- This is the moving half of a bowl's drain valve. It must open by itself when the air is off (below about 0.05 MPa), shut under pressure, and open by a finger from below with less than 30 N at 1.0 MPa.
- Datum: the top face of the drain body, heights up.
- Drain body: 5.1 mm bore, ending 10 below the datum. At the top a 45° cone runs from 7.5 across to 5.1, 1.2 deep.
- Seal: O-ring 3 x 1.5.
- Spring on the datum face, 10 outside and 8.8 inside: 0.4 N at 8.0 mm long, 1.3 N at 5.5. It lifts the stem.
- Stroke 2.5 mm, stopped at both ends.
- Below the body the stem takes a hose of 4 mm bore, and water leaves through it.
- The body is put on over the stem's lower end.
- Water with oil traces, 5 to 50 °C. Yearly need: 100,000.

Hand force decides the seal's size. On its 3 mm neck the O-ring meets the cone at about 5.6 mm, so 1.0 MPa holds it shut with 5.6² × π/4 = 25 N, under the 30 N allowed. The spring's 1.3 N lifts it again below 1.3 / 24.6 = 0.05 MPa.

The stem is turned from brass, because its 5.0 mm shaft runs in a 5.1 bore, and is nickel-plated.

- **Hub:** 8.2 mm, inside the spring. It lands on the body after 2.5 mm, so the cone squeezes the ring by only about 0.2 mm.
- **Head:** 10.8 mm, to cover the spring's end.
- **Waterway:** a 2 mm cross hole into a 2.5 mm bore. When open, the hole lies at the cone; when shut, it lies below the seal.
- **Barbs:** three, 5.0 mm across, which grip a 4 mm hose and still pass through the body's bore.
- **Clip groove:** 4 mm across, just under the body, for the E-clip that stops the upward stroke.

CAD program (CadQuery, mm):

```python
"""Drain stem, upright. Z = 0 is the top of the clip groove, which lies 10 below the datum when the valve is open."""

from math import radians, tan
import cadquery as cq

DRAIN_L = 7
DRAIN_LIFT = 2.5
DRAIN_FLANGE = 3
DRAIN_HOLE = 9.1
DRAIN_HUB = DRAIN_L + DRAIN_FLANGE + DRAIN_LIFT
DRAIN_SPRING = (10, 0.6, 8, 9.2, 4)


def slope(degrees):
    return tan(radians(degrees))


def spin(*points):
    """Revolves an outline of (radius, height) about the Z axis."""
    return cq.Workplane("XZ").polyline(points).close().revolve(360, (0, 0, 0), (0, 1, 0))


BARBS = [p for k in range(3) for p in ((2.1, 2.2 * k - 8), (2.5, 2.2 * k - 6.5), (2.5, 2.2 * k - 6.3))]

head = DRAIN_L + DRAIN_FLANGE + DRAIN_SPRING[2]
stem = spin((0, -8), *BARBS, (2.5, -0.75), (2, -0.75), (2, 0), (2.5, 0), (2.5, DRAIN_HUB - 1.55), (1.5, DRAIN_HUB - 1.55), (1.5, DRAIN_HUB), (4.1, DRAIN_HUB), (4.1, head),
            (5.4, head), (5.4, head + 1.2), (0, head + 1.2))

# A drilled hole with its point
bore = spin((0, -9), (1.25, -9), (1.25, DRAIN_HOLE + 0.5), (0, DRAIN_HOLE + 0.5 + 1.25 / slope(59)))
cross_hole = cq.Workplane("YZ", origin=(0, 0, DRAIN_HOLE)).circle(1).extrude(3, both=True)

result = stem.cut(bore).cut(cross_hole)
```
